- Protects a drive board on a moving slide from hands and tools; fitters lift it straight up, with the cables left in place.
- Datum: the slide's outer side face at mid-length, 1 mm above the slide's underside; x outboard, y rearward, z up.
- The slide is 263 mm long here and reaches z 27; inboard of x −60 it grows to 290 mm. M4 thread in its side at y −70, z 13.
- The board runs on 90 V DC, so the cover must be earthed: the slide's side is free of paint where the cover touches it.
- The board's chassis ends at z 206, with M4 nuts at x −13, y ±108.
- Cooling fins stand inboard: up to z 85 as far in as x −99, taller ones from x −114 on. They need air.
- A cable entry plate stays on the slide's side: y 8 to 102, 30 mm high up to y 38, 80 mm beyond, and 3 mm thick. A chain bracket on its outer face runs from y −5 to 165, z 3.5 to 46.5, and stays too.
- A service socket with a 20 mm thread faces forward, at x −38, z 162. It sits in the cover; its lead has slack, and is unplugged from the board once the cover is lifted off.
- 150 a year.

At 150 a year a folded cover needs no tool, so it is 2 mm aluminium sheet, laser-cut and painted. All five walls come from one blank: the inner wall is folded first, then the ends, and the top last.

Inside it is 264 mm long, which leaves 0.5 mm at each end of the slide. The top rests on the chassis at z 206, and two screws hold it there. A third goes into the slide's side. The inside of the outer wall is masked from paint up to z 27, so that it earths the cover on the slide's bare side.

The end walls reach in as far as the inner wall only above z 98, which clears the low fins by 13 mm. Below that they are 62 mm wide and end at x −60, where the slide grows longer. The inner wall hangs just 80 mm down from the top, so air can leave the fins. It ends at x −110, short of the tall ones.

The outer wall is cut out round the entry plate with 0.5 mm to spare and is open at the bottom, so the cover lifts off past the cables. The wall slides up behind the chain bracket with 1 mm to spare. The front has a 20.4 mm hole for the socket.

CAD program (CadQuery, mm):

```python
"""Right cover. Folded from one blank. Its origin is the inside of its outer wall, at the lower edge."""

import cadquery as cq

SIDES = (1, -1)
CLEARANCE = {3: 3.4, 4: 4.5, 5: 5.5, 6: 6.6, 8: 9.0}
GUIDE_H = 28
SHOULDER = 2
FOOT_H = 20
Y_BEAM_H = 30
Y_LAND = FOOT_H + Y_BEAM_H
Y_SEAT = Y_LAND - SHOULDER
SLIDE_SIDE_HOLES, SLIDE_SIDE_Z = (-70, 20, 70), 14
SLIDE_Z = Y_SEAT + GUIDE_H
SHEET = 2
COVER_L, COVER_W, COVER_H, COVER_LEG, COVER_BOX = 268, 112, 208, 62, 110
COVER_RETURN = 80  # the right cover's inner wall
COVER_Z = SLIDE_Z + 1
COVER_SCREWS, COVER_SCREW_OFF = (-108, 108), 13
SERVICE_AT = (-38, 162)
COVER_SEAM, COVER_SEAM_L = (-34, 128), 50
ENTRY_PLAY = 0.5
ENTRY_ALONG = (8, 38, 102)
ENTRY_UP = (30, 80)
SOCKET_THREAD = 20


def outline(corners):
    """A sketch through corners (u, v), or (u, v, radius)."""
    points = [corner[:2] for corner in corners]
    sketch = cq.Sketch().polygon(points + points[:1])
    for u, v, radius in (corner for corner in corners if len(corner) == 3):
        sketch = sketch.reset().vertices(cq.selectors.NearestToPointSelector((u, v, 0))).fillet(radius)
    return sketch.reset()


def entry_outline(play):
    front, step, rear = (y + play * way for y, way in zip(ENTRY_ALONG, (-1, -1, 1)))
    low, high = (z + play for z in ENTRY_UP)
    return outline([(front, 0), (rear, 0), (rear, high, 4 + play), (step, high, 4 + play), (step, low, 4 - play), (front, low, 4 + play)])


bend, seam = 2 * SHEET, 0.5
inner, top, sill, half = SHEET - COVER_W, COVER_H, COVER_H - COVER_BOX, COVER_L / 2
start = SHEET - bend  # where the bends off the outer wall end

outer_wall = [(0, 0), (SHEET, 0), (SHEET, top, bend), (start - 1, top), (start - 1, top - SHEET), (0, top - SHEET, SHEET)]
inner_wall = [(start, top), (inner, top, bend), (inner, top - COVER_RETURN), (inner + SHEET, top - COVER_RETURN),
              (inner + SHEET, top - SHEET, SHEET), (start, top - SHEET)]
end_bends = [(start - 1, -half), (SHEET, -half, bend), (SHEET, half, bend), (start - 1, half),
             (start - 1, half - SHEET), (0, half - SHEET, SHEET), (0, SHEET - half, SHEET), (start - 1, SHEET - half)]
end_wall = [(start, 0), (start, top - SHEET - seam), (inner + SHEET + seam, top - SHEET - seam, SHEET), (inner + SHEET + seam, sill),
            (SHEET - COVER_LEG, sill, 3), (SHEET - COVER_LEG, 0, 2)]

cover = (
    cq.Workplane("XZ").placeSketch(outline(outer_wall)).extrude(half - bend, both=True)
    .union(cq.Workplane("XZ").placeSketch(outline(inner_wall)).extrude(half, both=True))
    .union(cq.Workplane("XY").placeSketch(outline(end_bends)).extrude(top - bend))
)
for end in SIDES:
    cover = cover.union(cq.Workplane("XZ", origin=(0, end * half, 0)).placeSketch(outline(end_wall)).extrude(end * SHEET))
    relief = cq.Workplane("XY").box(2 * bend, 2 * bend, 2 * bend)
    cover = cover.cut(relief.translate((start, end * (half - bend), top - bend)))  # corner relief

top_face = cq.Workplane("XY", origin=(0, 0, top))
side_face = cq.Workplane("YZ", origin=(SHEET, 0, 0))
front_face = cq.Workplane("XZ", origin=(0, -half, 0))

cover = (
    cover.copyWorkplane(top_face)
    .pushPoints([(-COVER_SCREW_OFF, y) for y in COVER_SCREWS])
    .hole(CLEARANCE[4], SHEET)
)
cover = (
    cover.copyWorkplane(side_face)
    .pushPoints([(SLIDE_SIDE_HOLES[0], SLIDE_Z + SLIDE_SIDE_Z - COVER_Z)])
    .hole(CLEARANCE[4], SHEET)
)
cover = cover.cut(cq.Workplane("YZ").placeSketch(entry_outline(ENTRY_PLAY)).extrude(SHEET))
cover = cover.copyWorkplane(front_face).pushPoints([SERVICE_AT]).hole(SOCKET_THREAD + 0.4, SHEET)
cover = cover.copyWorkplane(front_face).pushPoints([COVER_SEAM]).slot2D(COVER_SEAM_L, SHEET).cutBlind(-SHEET)

result = cover
```
